A grease-filled gear housing on a water cannon needs its cover. A shaft comes out through the middle and carries a searchlight; the lamp's weight stays on the shaft.

Take the housing's open face as z = 0, outward positive. The mouth is 132 mm in bore and 152 mm outside, with six M4 threads on a 142 mm circle, the first on the x axis. Inside, an 80 mm spindle ends at z = 1 and turns. From it a 25 mm journal runs out to z = 41. Seal it with a standard 25 x 35 x 7 lip seal.

A cable junction box screws to the outside, centred at y = 46, by two M4 at x = ±30. Its body is 48 mm by 36 mm, the 36 along y.

It is hosed down and stands near fires. One per robot, so 100 a year.

With no load but the junction box, the lid can be thin wherever seal and threads allow. It is round, so it is turned from 6061 in two set-ups, then drilled and anodised.

The plate is 6 mm thick, which gives the box's two M4 screws a full depth of thread. A spigot 4 mm deep and 0.06 mm smaller than the mouth centres the lid, so the lip seal runs true on the journal. The flange is flat and is bedded on liquid gasket; the box's two threads run through into the grease, so their screws have a sealing patch.

The spindle stands 1 mm above the housing's face. A recess 84 mm across and 2 mm deep clears it by 1 mm at the end and 2 mm all round.

The 7 mm seal is deeper than the plate, so the middle rises to 11 mm in a 48 mm boss. That leaves a 2 mm shelf under the seal, with a 27 mm hole for the journal. The boss stays 4 mm clear of the junction box.

CAD program (build123d, mm):

```python
"""Tilt lid."""

from collections import namedtuple
from math import cos, radians, sin
from build123d import *

Holes = namedtuple("Holes", "face spots d depth kind head pitch", defaults=("plain", None, None))


def ring(count, circle, start=0, about=(0, 0)):
    """Places on a bolt circle."""
    return [(about[0] + circle / 2 * cos(radians(start + 360 * k / count)), about[1] + circle / 2 * sin(radians(start + 360 * k / count))) for k in range(count)]


def top(z):
    return Plane.XY.offset(z)


SIDES = (1, -1)  # right, left
COARSE = {3: 0.5, 4: 0.7, 5: 0.8, 6: 1, 8: 1.25, 10: 1.5, 12: 1.75, 16: 2}
SLIP = 0.06  # play of a pilot
GEAR_ROOM = 132
TILT_HOUSING_D = 152
TILT_LID_T = 6
TILT_LID_BOLTS = ring(6, 142)
SPINDLE_D = 80
BOX_AT = (0, 46)  # the junction box on the tilt lid
TILT_LID_HOLES = [Holes(top(TILT_LID_T), TILT_LID_BOLTS, 4.5, TILT_LID_T), Holes(top(TILT_LID_T), [(s * 30, BOX_AT[1]) for s in SIDES], 4, TILT_LID_T, "tapped")]


def half_section(*points):
    """A sketch of (r, z) points to revolve about z; a third number chamfers that corner."""
    path = []
    for before, point, after in zip(points[-1:] + points[:-1], points, points[1:] + points[:1]):
        here = Vector(*point[:2])
        path += [here + (Vector(*other[:2]) - here).normalized() * point[2] for other in (before, after)] if len(point) > 2 else [here]
    with BuildSketch(Plane.XZ) as sketch:
        Polygon(*[(p.X, p.Y) for p in path], align=None)
    return sketch.sketch


def pitch_of(holes):
    return holes.pitch or COARSE[holes.d]


def pocket(face, d, depth, spots=((0, 0),)):
    """Cuts round, flat-bottomed pockets down from a face."""
    with BuildSketch(face) as sketch:
        with Locations(*spots):
            Circle(d / 2)
    extrude(sketch.sketch, -depth, mode=Mode.SUBTRACT)


def drill(*patterns):
    """Cuts patterns of holes. A blind thread's core hole runs three pitches deeper."""
    for holes in patterns:
        pocket(holes.face, holes.d, holes.depth, holes.spots)
        if holes.kind == "blind tapped":
            pocket(holes.face, holes.d - pitch_of(holes), holes.depth + 3 * pitch_of(holes), holes.spots)
        if holes.head:
            pocket(holes.face, *holes.head, holes.spots)


LID_PILOT = 4
LAMP_SEAL, LID_RECESS = (25, 35, 7), 2  # the recess clears the spindle's end, which stands 1 proud of the housing

pilot, high = GEAR_ROOM / 2 - SLIP / 2, TILT_LID_T + 5
with BuildPart() as part:
    revolve(half_section((13.5, LID_RECESS), (SPINDLE_D / 2 + 2, LID_RECESS), (SPINDLE_D / 2 + 2, 0), (pilot - 5, 0), (pilot - 3, -LID_PILOT), (pilot, -LID_PILOT, 0.5), (pilot, 0), (TILT_HOUSING_D / 2, 0), (TILT_HOUSING_D / 2, TILT_LID_T, 1), (24, TILT_LID_T), (24, high, 1),
                         (LAMP_SEAL[1] / 2, high, 0.5), (LAMP_SEAL[1] / 2, high - LAMP_SEAL[2]), (13.5, high - LAMP_SEAL[2])))
    drill(*TILT_LID_HOLES)

result = part.part
```
